- Stops the piston of an air cylinder quietly at one end of its stroke.
- Datum: inner face of the cover. The part is glued into a round recess there, 42.1 mm across and 1 mm deep, and meets the flat piston face 1 mm above the datum.
- In the middle of the recess is an opening of up to 24 mm. A 22 mm hub on the piston may pass through it.
- Air arrives round the outside, in a 50 mm bore, and must also reach the middle of the piston while it rests on the stop.
- Static load up to 1,963 N, with under 0.5 mm of give. Impacts of about 0.6 J, plus the push of the air.
- Greased air, 5 to 50 °C.
- 6,000 a year, two per cylinder.

A flat ring does this, so it can be die-cut from 2 mm NBR sheet without a mould. Half the thickness sits in the recess and half stands proud, which sets the stopping point.

The outside is 42 mm to fit the recess. The 26 mm bore clears the hub by 2 mm all round and stays off the edge of the opening. That leaves about 820 mm² of rubber, so 1,963 N presses it with 2.4 MPa. I choose 70 Shore A to keep the give under 0.5 mm, which a press test has to confirm.

A 4 mm gap cuts the ring open. Without it, air would first act only outside the ring, on 578 of the bore's 1,963 mm², and the piston would start weakly.

CAD program (FreeCAD, mm):

```python
"""Bumper. Open rubber ring; z = 0 is the floor of the recess, 1 mm below the cover's inner face, and +Z points to the piston"""

import FreeCAD as App
import Part
from FreeCAD import Vector

BUMPER_D, BUMPER_BORE, BUMPER_THICKNESS = 42, 26, 2  # NBR of 70 Shore A
BUMPER_GAP = 4  # lets air through to the middle of the piston

bumper = Part.makeCylinder(BUMPER_D / 2, BUMPER_THICKNESS)
bumper = bumper.cut(Part.makeCylinder(BUMPER_BORE / 2, BUMPER_THICKNESS))
bumper = bumper.cut(Part.makeBox(BUMPER_GAP, BUMPER_D, BUMPER_THICKNESS, Vector(-BUMPER_GAP / 2, 0, 0)))

result = bumper.removeSplitter()
Part.show(result)
```
